Head of a child's drawing robot, 100,000 a year. Heights are over the table, x and y from the body's axis, front at -y.

- Lower half: joins at 52.5 mm, 110 mm across; its lip, 107.8 mm across and 2 mm high, enters the head.
- Four towers end at 90 mm, at (±32, -26) and (±13.2, 43); 2.6 mm screws come up through them.
- Buttons: 27 mm at (0, -12), 9 mm at (±23, -12); their flanges, tops at 117.2 and 114.2 mm, must stay inside.
- Switch board: top at 106 mm, 2.2 mm screws at x ±18, y -23.5 and -0.5.
- Card, 54 x 0.5 mm, enters at y 18. Its guide and a reader board end at 109.3 mm; guide screws at (±24, 25), height 101 mm.
- Speaker: 26 mm, facing the rear at height 75 mm.
- Arms, 5 mm thick at 52.5 mm, swing about (0, 25), 32 degrees back to 39 ahead, and rise 3 mm.

So many things hang from the crown that one moulding has to hold them all. I choose ABS with a 2 mm wall, injection moulded. The head is widest at the seam, so cavity and core part vertically, and every boss, collar and rail points down in that direction. The screw bosses are cored up to the wall, which keeps thick spots off the visible crown.

The arm slots open at the seam and need no slide. Their upper edge is at 58.4 mm, 3.4 mm over the arms. Only the speaker's 37 holes of 1.8 mm run sideways and take a slide. The speaker pushes up between two rails until it meets a rib.

The card slot is a funnel that narrows to 55.2 x 1.3 mm above the guide. Two ribs end 0.2 mm over the reader board and keep it down. The seam's groove leaves 0.1 mm round the lip, so the halves centre each other.

The part in CadQuery (millimetres):

```python
"""Upper shell."""

import math
import cadquery as cq

draft = 0.5
wall = 2
rib_t = 1.2
lead_in = 0.4
small_screw = dict(d=2.2, length=6.5, pilot=1.75, clear=2.4, boss=4.6)
shell_screw = dict(d=2.6, length=8, pilot=2.1, clear=2.9, boss=5.2)
body_r = 55
seam_z = 52.5  # flush, at the widest line
crown = [(body_r, seam_z), (54.8, 70), (54.6, 81), (54, 90), (50.8, 101), (43, 110.2), (30.6, 117.2), (18, 121), (7, 122.8)]
fringe_z, fringe_climb, fringe_angle, fringe_rise = 94.5, 15, 61, 3.4  # its edge climbs from the brow to the temples
slot_from, slot_arc, slot_h, slot_r = -25.5, 90, 11.8, 4
lip_r, lip_h, lip_play = 53.9, 2, 0.1
towers = [(-32, -26), (32, -26), (-13.2, 43), (13.2, 43)]
tower_z = 90
speaker_d, speaker_t, speaker_y, speaker_z = 26, 2.3, 48.6, 75
grille_rings, grille_pitch, grille_d = 3, 3.7, 1.8
button_y, button_x, button_play = -12, 23, 0.25
large_d = 27
large_seat = 117.2
small_d = 9
small_seat = 114.2
flange_gap = 0.4
key_w = 1.4
card_w = 54
card_y = 18
card_z = 101
chute_z, chute_gap = 109.5, 1.3
guide_screws = [(-24, 25), (24, 25)]
keys_z = 106
keys_screws = [(x, y) for x in (-18, 18) for y in (-11.5, 11.5)]
reader_y = 14.9
slope = math.tan(math.radians(draft))
sill_z = seam_z - slot_h / 2


def cone(d, root, tip, lean=slope):
    """d across at the height tip, and growing toward the height root."""
    h = abs(tip - root)
    return cq.Solid.makeCone(d / 2 + h * lean, d / 2, h, cq.Vector(0, 0, root), cq.Vector(0, 0, tip - root))


def bosses(places, d, root, tip):
    boss = cone(d, root, tip)
    return cq.Workplane("XY").pushPoints(places).eachpoint(lambda loc: boss.moved(loc))


def screw_bosses(places, screw, root, tip):
    """Hanging from the root, and cored up to the wall there."""
    # Drafted, with the pilot's size 2 below the mouth
    pilot = cone(screw["pilot"] - 2 * slope * (root - tip - 2), tip, root)
    mouth = cone(screw["pilot"] - 0.2, tip, tip + lead_in, lean=1)
    boss = cone(screw["boss"], root, tip).cut(pilot, mouth)
    return cq.Workplane("XY").pushPoints(places).eachpoint(lambda loc: boss.moved(loc))


def ribs(lines, root, tip, t=rib_t):
    """A rib along each line (a, b), t thick at its free edge."""
    h = abs(tip - root)
    result = cq.Workplane("XY")
    for a, b in lines:
        a, b = cq.Vector(*a), cq.Vector(*b)
        foot = cq.Plane((a + b) * 0.5 + cq.Vector(0, 0, root), b - a, cq.Vector(0, 0, tip - root))
        result.add(
            cq.Workplane(foot)
            .rect((b - a).Length + 2 * h * slope, t + 2 * h * slope)
            .extrude(h, taper=draft)
        )
    return result


def turned(points, arc=360):
    """The outline (radius, height), revolved about z."""
    return cq.Workplane("XZ").polyline(points).close().revolve(arc, (0, 0, 0), (0, 1, 0))


def band(r0, r1, z0, z1):
    return [(r0, z0), (r1, z0), (r1, z1), (r0, z1)]


def ease(value, low, high):
    t = min(max((value - low) / (high - low), 0), 1)
    return t * t * (3 - 2 * t)


def head_form(inset=0.0):
    """The head above the seam, with the fringe on its brow; with an inset, the room inside."""
    outline = cq.Edge.makeSpline(
        [cq.Vector(r, z, 0) for r, z in crown],
        tangents=[cq.Vector(-0.012, 1, 0), cq.Vector(-1, 0.1, 0)],
    )
    levels, around, rings = 30, 40, []
    for k in range(levels + 1):
        spot, way = outline.positionAt(k / levels), outline.tangentAt(k / levels)
        r, z = spot.x - inset * way.y, spot.y + (inset * way.x if k else -inset / 4)
        centre, points = button_y * ease(spot.x, 46, 0), []
        for i in range(around):
            angle = 360 * i / around - 180
            above = math.log1p(math.exp(spot.y - fringe_z - fringe_climb * (angle / fringe_angle) ** 2))
            rise = fringe_rise * math.sin(min(above / 20, 1) * math.pi / 2) * ease(spot.x, 12, 44)
            a = math.radians(angle)
            points.append(cq.Vector((r + rise) * math.sin(a), centre - (r + rise) * math.cos(a), z))
        ring = cq.Edge.makeSpline(points, periodic=True, parameters=list(range(around + 1)))
        rings.append(cq.Wire.assembleEdges([ring]))
    return cq.Workplane(obj=cq.Solid.makeLoft(rings))


def arm_slot(start):
    return (
        turned(band(body_r - 3, body_r + 12, sill_z, sill_z + slot_h), slot_arc)
        .edges("%LINE and (not |Z)")
        .fillet(slot_r)
        .rotate((0, 0, 0), (0, 0, 1), start)
    )


def grille(length=10):
    """The cores of the speaker holes."""
    spots = [cq.Vector(0, 0, 0)]
    for k in range(1, grille_rings + 1):
        for i in range(6 * k):
            a = math.radians(60 * i / k)
            spots.append(cq.Vector(k * grille_pitch * math.cos(a), 0, k * grille_pitch * math.sin(a)))
    centre = cq.Vector(0, speaker_y + speaker_t, speaker_z)
    return cq.Workplane("XY").newObject(
        [cq.Solid.makeCylinder(grille_d / 2, length, centre + p, cq.Vector(0, 1, 0)) for p in spots]
    )


def card_slot():
    """A funnel that narrows toward the guide."""
    return (
        cq.Workplane(cq.Plane((0, card_y, chute_z + 14), (1, 0, 0), (0, 0, -1)))
        .rect(card_w + 2.6, chute_gap + 1.4)
        .extrude(14, taper=math.degrees(math.atan(0.7 / 14)))
    )


roof = 126
smalls = [(x, button_y) for x in (-button_x, button_x)]
rail_x, rail_y = speaker_d / 2 + 0.75, speaker_y - 0.55

# Bosses, collars and rails hang from the crown
shell = (
    screw_bosses(towers, shell_screw, roof, tower_z)
    .combine()
    .union(screw_bosses([(x, button_y + y) for x, y in keys_screws], small_screw, roof, keys_z))
    .union(screw_bosses(guide_screws, small_screw, roof, card_z))
    .union(bosses([(0, button_y)], large_d + 3, roof, large_seat + flange_gap))
    .union(bosses(smalls, small_d + 3, roof, small_seat + flange_gap))
    .union(ribs([((-card_w / 2 - 2.2, card_y), (card_w / 2 + 2.2, card_y))], roof, chute_z, chute_gap + 3.4))
    .union(ribs([((x, reader_y - 2), (x, card_y)) for x in (-11, 11)], roof, chute_z))
)
for s in (-1, 1):
    shell = shell.union(ribs([((s * rail_x, rail_y - 0.5), (s * rail_x, body_r))], 104, speaker_z - 5, 1))
    shell = shell.union(ribs([((s * (rail_x - 3.3), rail_y - 0.15), (s * rail_x, rail_y - 0.15))], 104, speaker_z - 5, 0.9))
shell = shell.union(ribs([((0, speaker_y), (0, body_r))], 104, speaker_z + speaker_d / 2 + 0.1))

shell = shell.intersect(head_form(wall / 2)).union(head_form().cut(head_form(wall)))

lip = turned([
    (0, seam_z),
    (lip_r + lip_play, seam_z),
    (lip_r + lip_play - 0.05, seam_z + lip_h + 0.2),
    (0, seam_z + lip_h + 0.2),
]).rotate((0, 0, 0), (0, 0, 1), -90)
key_slots = ribs(
    [((s * (button_x - small_d / 2 - 2), button_y), (s * button_x, button_y)) for s in (-1, 1)],
    small_seat,
    small_seat + 2.6,
    key_w + 0.4,
)
shell = (
    shell.cut(lip)
    .cut(arm_slot(slot_from))
    .cut(arm_slot(180 - slot_from - slot_arc))
    .cut(bosses([(0, button_y)], large_d + 2 * button_play, large_seat, roof))
    .cut(bosses(smalls, small_d + 2 * button_play, small_seat, roof))
    .cut(key_slots)
    .cut(card_slot())
    .cut(grille())
)

result = shell
```
